- Sits between a crane's upper works and the turning ring of its slew drive, and gives the weather seal a surface to run on.
- Datum: the load's face, z = 0.
- Turning ring: bears at z = 16, between 450 and 502 diameter. Its collar, 449.88 across, stands down to z = 12 and is the only thing to centre by. The collar's bore is 423.
- Load bolts: 20 M16 on a 479 circle, from 0°, into the ring.
- One M10 socket screw at 81° on that circle holds this piece until the load is on. Its head may not stand past z = 0.
- Seal lip: 506 free diameter, touching at z = 11; it needs 1 mm of grip a side and is pushed over from the z = 16 side.
- Load: 1,110 kN pressing, or 120 kNm of tilt.
- Outdoors, washed. 1,500 a year.

The ring's face has about 33,000 mm² left beside the bolt holes, so 1,110 kN is only 34 MPa. Plain C45 does, with no heat treatment. A rolled ring wastes less steel than a disc would, and everything but the holes is turned.

The outside is 508, which gives the lip its 1 mm of grip. The edge that enters the seal first is tapered by 1.5 over 3 mm, so that it spreads the lip instead of folding it.

A 450 recess fits the collar with 0.12 mm of play and keeps the rim true to the seal. It is 0.5 mm deeper than the collar is high, so the load goes through the flat face and not the collar. The bore is 428.

Bolt holes are 18 mm, countersunk at the load's face. The M10 head is sunk 11 mm, 1 mm below the face, with 5 mm of steel under it.

The part in build123d (millimetres):

```python
"""Top plate."""

from math import cos, radians, sin
from build123d import *

PLATE_T = 16
EDGE = 1
BOLTS = 20
OUTPUT_PCD = 479
BOLT_CLEAR = 18
BOLT_AT = range(0, 360, 360 // BOLTS)
SUNK = {6: (6.6, 13, 7), 8: (9, 15, 12), 10: (11, 20, 11), 12: (13.5, 19, 13)}  # hole, counterbore, its depth
PLATE_SCREW_AT = (81,)
REGISTER_D = 450
REGISTER_Z = 12
PLATE_D = 508
PLATE_BORE = 428
PLATE_OUTSIDE = [(PLATE_D / 2 - EDGE, 0), (PLATE_D / 2, EDGE), (PLATE_D / 2, PLATE_T - 3), (PLATE_D / 2 - 1.5, PLATE_T)]
PLATE_INSIDE = [(PLATE_BORE / 2 + EDGE, 0), (PLATE_BORE / 2, EDGE), (PLATE_BORE / 2, REGISTER_Z - 0.5), (REGISTER_D / 2, REGISTER_Z - 0.5),
                (REGISTER_D / 2, PLATE_T - 0.5), (REGISTER_D / 2 + 0.5, PLATE_T)]


def polar(r, angle):
    return r * cos(radians(angle)), r * sin(radians(angle))


def circle_of(pcd, angles, z, down=False):
    """Places on a bolt circle that face up, or down."""
    return [Pos(*polar(pcd / 2, a), z) * Rot(X=180 * down) for a in angles]


def turned(*section):
    """A section of (radius, z) corners, revolved about z."""
    with BuildPart() as part:
        with BuildSketch(Plane.XZ):
            Polygon(*section, align=None)
        revolve()
    return part.part


def sunk(size, through):
    hole, bore, depth = SUNK[size]
    CounterBoreHole(hole / 2, bore / 2, depth, through)


with BuildPart() as plate:
    add(turned(*PLATE_OUTSIDE, *PLATE_INSIDE[::-1]))
    with Locations(*circle_of(OUTPUT_PCD, BOLT_AT, 0, down=True)):
        CounterSinkHole(BOLT_CLEAR / 2, BOLT_CLEAR / 2 + EDGE, PLATE_T, 90)
    with Locations(*circle_of(OUTPUT_PCD, PLATE_SCREW_AT, 0, down=True)):
        sunk(10, PLATE_T)

result = plate.part
```
